- Two of these, one turned over, form a folding arm that carries harnesses from a fixed box to a sliding tray.
- Datum: the box pivot. The tray pivot is 36 mm in front of it with the drawer shut and 511 mm with it open. Both are posts 4.2 mm across.
- Elbow: a rivet with a 4.3 mm shoulder. Shut, it lies to the left, midway between the pivots in depth.
- The links lie flat at two levels, with 2 mm between the lower one's top and the upper one's underside.
- Each carries harnesses on top, 17 mm wide and 4.5 high, held by ties.
- Room when shut: 303 mm to the left of the pivots, and from 13 mm behind the box pivot to 50 mm in front of it.
- Load: the harnesses' weight and drag only.
- Quantity: 4,000 a year.

Reach and folding decide the shape. The holes are 290.6 mm apart, so two links span 581 mm and never pull straight at 511. The rounded end lies 299 mm from the pivot, inside the 303 mm available.

Straight links would close to a narrow V when folded. Near the elbow the upper link would then lie over the lower one's harnesses, which are 4.5 mm high in a gap of 2 mm. So each link steps sideways by 18 mm within the first 36 mm from the elbow. Beyond that, the folded links run parallel, 36 mm between centres and 18 mm between edges.

The width of 18 mm takes the harnesses side by side. Holes of 4.5 mm turn freely on the posts and the rivet.

The link is flat DC01, 2 mm thick, laser-cut without bends, so the same piece serves both levels when turned over. The edges are brushed, since harnesses rub there, and the steel is blackened.

The model, in CadQuery:

```python
"""Arm link, as the box's one lies with the drawer shut: x to the right, y to the rear.

The origin is the elbow's hole, not the box pivot, whose hole is at (ARM_L, ARM_JOG).
"""

import cadquery as cq

M4 = 4.5
ARM_L = 290
ARM_JOG = 18
ARM_W = 18
ARM_T = 2

link = (
    cq.Workplane("XY")
    .polyline([(0, 0), (2 * ARM_JOG, ARM_JOG), (ARM_L, ARM_JOG)])
    .offset2D(ARM_W / 2)
    .extrude(ARM_T)
    .faces(">Z")
    .workplane(origin=(0, 0, 0))
    .pushPoints([(0, 0), (ARM_L, ARM_JOG)])
    .hole(M4)
)

result = link
```
